We need the forward end stop for the shoulder of a robot arm. Take the shoulder axis as datum, x forward, z up, and measure outward from the turret's seat face.

A lug on the swinging arm arrives from the front and pushes backward with up to 70 kN, 189 mm below the axis. Its flank then leans 17° from the vertical, with the lower end forward, so it meets the pad's upper edge first and also pushes down with about 21 kN. It lands on a 5 mm rubber pad, 22 high and 44 long, centred 30 mm out from the seat. The pad needs a flat face at x = 31. Behind the block the turret offers a milled iron face at x = -1, from z = -198 up to z = -174 and 70 mm outward.

The seat has two M6 threads, 14 deep, at x = 15 and z = -184 and -202. The arm sweeps past 80 mm out from the seat. Coolant may splash it. 400 a year.

The backward force should go straight through the block into the iron behind it, and the screws should only keep the block from sinking and tipping. The pad's face and the backing face are 32 mm apart, so the block is 32 thick. It is 38 high and 70 long, which covers the backing and leaves 10 mm to the passing arm.

On the 24 × 70 mm of backing, 70 kN makes 42 MPa on average. The leaning lug pushes near the block's top, and its force reaches the backing about 7 mm below the upper edge, which therefore bears about 100 MPa. Iron and steel both hold that. In front, the leaning lug crushes the top of the pad and lands on the block's upper edge, along some 66 mm. Mild steel yields at about 235, so the edge gives way until the lug rests on a strip about 4.5 mm wide, which leaves a dent 1 to 2 mm deep. The block still stops the arm, so S235 bar is enough, sawn to length, faced and drilled with no hardening. After a hit at full force, pad and block are replaced. Paint protects the steel from the coolant.

Two M6 screws pass along the block. Their heads are sunk 10 mm into the outer end, so M6 × 70 screws reach 10 mm into the turret and nothing stands out toward the arm.

Nothing touches the block from below, so friction and the screws must hold the 21 kN that push it down. With a wet friction of 0.1, the lug and the backing hold 7 kN each, which leaves 7 kN to the screws. About 36 mm out from the seat, and with 28 mm from the upper screw to the block's lower edge, that pulls the upper screw with 9 kN at most. Screws of class 12.9, tightened to about 15 kN each, keep the block on its seat; weaker ones must not be used. Friction on the clamped seat holds only 3 of the 7 kN, so the block may slip down by up to 0.6 mm in its 6.6 mm holes, until it hangs on the screws. Each of them can bear about 12 kN in shear.

The model, in CadQuery:

```python
"""Forward stop block of the shoulder.

z = 0 is the turret's seat face, and z points outward, x forward and y up.
The origin lies 15 mm in front of the shoulder axis and 193 mm below it.
"""

import cadquery as cq

CLEARANCE = {3: 3.4, 4: 4.5, 5: 5.5, 6: 6.6, 8: 9, 10: 11, 12: 13}  # ISO 273; M12 takes the fine series, so that the heads don't sink into the iron
COUNTERBORE = {4: 8, 5: 10, 6: 11, 8: 15, 10: 18, 12: 20}

STOP_BLOCK_SIZE, STOP_BLOCK_HOLES = (32, 38, 70), [(0, -9), (0, 9)]

block = (
    cq.Workplane("XY")
    .box(*STOP_BLOCK_SIZE, centered=(True, True, False))
    .faces(">Z")
    .workplane(origin=(0, 0, STOP_BLOCK_SIZE[2]))
    .pushPoints(STOP_BLOCK_HOLES)
    .cboreHole(CLEARANCE[6], COUNTERBORE[6], 10)
)

result = block
```
